- What it does: passes a machine's weight from a clamped nut to the plastic base of a levelling foot.
- Datum: the base's flat seat, square to an M8 stud.
- Below: a steel sleeve, 12 across, flush with the seat, its bore opened to 9.2 at the face. Plastic surrounds it.
- Around: the seat's bore, 26.4 across with a 0.2 mm corner radius, and a rim 2.5 mm above the seat. The part must stay below the rim.
- Above: the nut, 6.5 high, with a round face 11.7 across. At least 5 mm of it must stand above the rim.
- Load: 13.5 kN of steady clamping between nut and sleeve; up to 750 N of weight to be spread on the plastic.
- Indoors, mopped floors.
- 100,000 a year.

The thickness is the real choice. The nut needs at least 1 mm under it to clear the rim, and the rim allows 2.5. Take the 750 N as spread evenly on the plastic outside the sleeve: its centre lies 3.9 mm beyond the sleeve's edge, which gives 78 N mm per mm of that edge. At 1 mm thick that is 470 MPa, and mild steel yields. At 2 mm it is 117 MPa, half of S235's yield.

A diameter of 26 mm fills the bore with 0.2 mm of play a side and stays off the corner radius. The 8.4 mm hole is the fine clearance for M8. On the sleeve's narrowed end face the clamping presses at 290 MPa, within the 490 MPa or so usually allowed under bolts on S235.

A flat ring like this is pierced and blanked from strip in one stroke, then tumbled to take off the burr and zinc plated against mop water.

The part in OpenSCAD (millimetres):

```openscad
// Load washer.

$fn = 96;

CLEAR_D = 8.4;  // ISO 273 fine clearance hole
WASHER_D = 26;
WASHER_T = 2;
eps = 0.01;

difference() {
    cylinder(d = WASHER_D, h = WASHER_T);
    translate([0, 0, -eps])
        cylinder(d = CLEAR_D, h = WASHER_T + 2 * eps);
}
```
